Each side of a four-wheeled robot needs a guard over its tyres. This is the guard's level middle length.

Interfaces, out from the cover's upright side wall and up from the floor, in mm:
- Tyres: from 16 to 122 out, crown at 380.
- Seven M6 nuts in the wall at height 370, 65 apart, centred on the guard.
- The wall has air vents from height 393 upward; they stay open.
- Sloping end lengths of the same section, but with an inner flange that ends 18 below the top, join 243 before and behind the middle and fall by 19.5°.
- Someone may lean on it: 200 N down, 95 out from the wall.
- The guard may reach 130 out and 420 high.
- Hands touch its edges.

Supply 40 a year, without press tools.

A long guard of constant section is work for the press brake: one 5052 blank with four bends. The top stands at 402 mm, about 20 mm above the crown once the sheet is counted. A lip on the outside hangs to 384 mm, stiffens the edge and still ends 4 mm above the tyre's crown.

The inner flange lies on the wall from 393 mm down to 358 mm, below the vents, with seven 7 mm holes for the screws.

The lean gives 200 × 95 = 19 N m at the flange. If only a third of its length carries that, 2.28 mm sheet sees about 135 MPa. With 1.9 mm it would be 195 MPa, around the alloy's yield.

Both ends are cut at half of 19.5°, so the end lengths meet in a true mitre. The two long edges stay free and are broken by 0.3 mm. The lowest 26 mm of the inner flange's two ends stay free as well, because the end lengths' flange is shorter. No weld covers them and a hand can reach them, so they are broken by 0.3 mm too.

The model, in CadQuery:

```python
"""Fender top: x out from the wall, y along the robot from the guard's middle, z up from the top face, which stands 402 above the floor.

Its mitres are welded over, but for the lowest 26 of the inner flange; these ends and the two long edges stay free and are broken.
"""

from math import cos, radians, sin, tan
import cadquery as cq

SHEET_13 = 2.28
BEND_R = {SHEET_13: 2.5}  # inside radii
MITRE_GAP = 0.15
EDGE_BREAK = 0.3  # on the two long cut edges and the free ends of the inner flange
FENDER_BEND = 243
FENDER_FALL = 19.5
FENDER_W, FENDER_FLAT, FENDER_RISE, FENDER_LIP, FENDER_T = 123, (24, 93), 9, 18, SHEET_13
FENDER_FLANGE, FENDER_SCREW_DROP, FENDER_SCREWS, FENDER_PITCH = 44, 32, 7, 65

half = radians(FENDER_FALL / 2)


def mitre_y(z):
    """Where the mitred end stands at that height."""
    return FENDER_BEND - MITRE_GAP + z * tan(half)


def is_bend(edge):
    return edge.Center().z > -FENDER_LIP


def is_long_cut_edge(edge):
    return min(abs(edge.Center().z + FENDER_LIP), abs(edge.Center().z + FENDER_FLANGE)) < 0.01


# The folded sheet, with both flanges overlong
below = -FENDER_FLANGE - 2 * FENDER_T
profile = [
    (FENDER_W, below),
    (FENDER_W, -FENDER_RISE),
    (FENDER_FLAT[1], 0),
    (FENDER_FLAT[0], 0),
    (0, -FENDER_RISE),
    (0, below),
]
inside = (
    cq.Workplane("XZ")
    .polyline(profile).close()
    .offset2D(-FENDER_T, "intersection")
    .extrude(FENDER_BEND + 2, both=True)
    .edges("|Y").filter(is_bend).fillet(BEND_R[FENDER_T])
)
fender = (
    cq.Workplane("XZ")
    .polyline(profile).close()
    .extrude(FENDER_BEND + 1, both=True)
    .edges("|Y").filter(is_bend).fillet(BEND_R[FENDER_T] + FENDER_T)
    .cut(inside)
)

# The mitred ends and the foot of the inner flange
side = (
    cq.Workplane("YZ")
    .polyline([
        (-mitre_y(1), 1),
        (mitre_y(1), 1),
        (mitre_y(-FENDER_FLANGE), -FENDER_FLANGE),
        (-mitre_y(-FENDER_FLANGE), -FENDER_FLANGE),
    ])
    .close()
    .extrude(FENDER_W + 1, both=True)
)
fender = fender.intersect(side)

# The outer lip is shorter
under_lip = (
    cq.Workplane("XY", origin=(FENDER_W, 0, -FENDER_LIP))
    .rect(FENDER_W, 2 * FENDER_BEND + 2)
    .extrude(-FENDER_FLANGE)
)
fender = fender.cut(under_lip)

fender = fender.edges("|Y").filter(is_long_cut_edge).chamfer(EDGE_BREAK)

# Both skins of the inner flange's ends, from where the end length's flange stops down to the foot
stop = cq.Plane(
    origin=(0, mitre_y(-FENDER_LIP), -FENDER_LIP),
    xDir=(1, 0, 0),
    normal=(0, -sin(half), -cos(half)),
)
for skin, out in ((0, -1), (FENDER_T, 1)):
    corner = (
        cq.Workplane(stop)
        .polyline([
            (skin + out, -1),
            (skin + out, EDGE_BREAK + 1),
            (skin - out * (EDGE_BREAK + 1), -1),
        ])
        .close()
        .extrude(FENDER_FLANGE)
    )
    fender = fender.cut(corner).cut(corner.mirror("XZ"))

screw_holes = (
    cq.Workplane("YZ")
    .center(0, -FENDER_SCREW_DROP)
    .rarray(FENDER_PITCH, 1, FENDER_SCREWS, 1)
    .circle(7 / 2)
    .extrude(FENDER_T)
)
fender = fender.cut(screw_holes)

result = fender
```
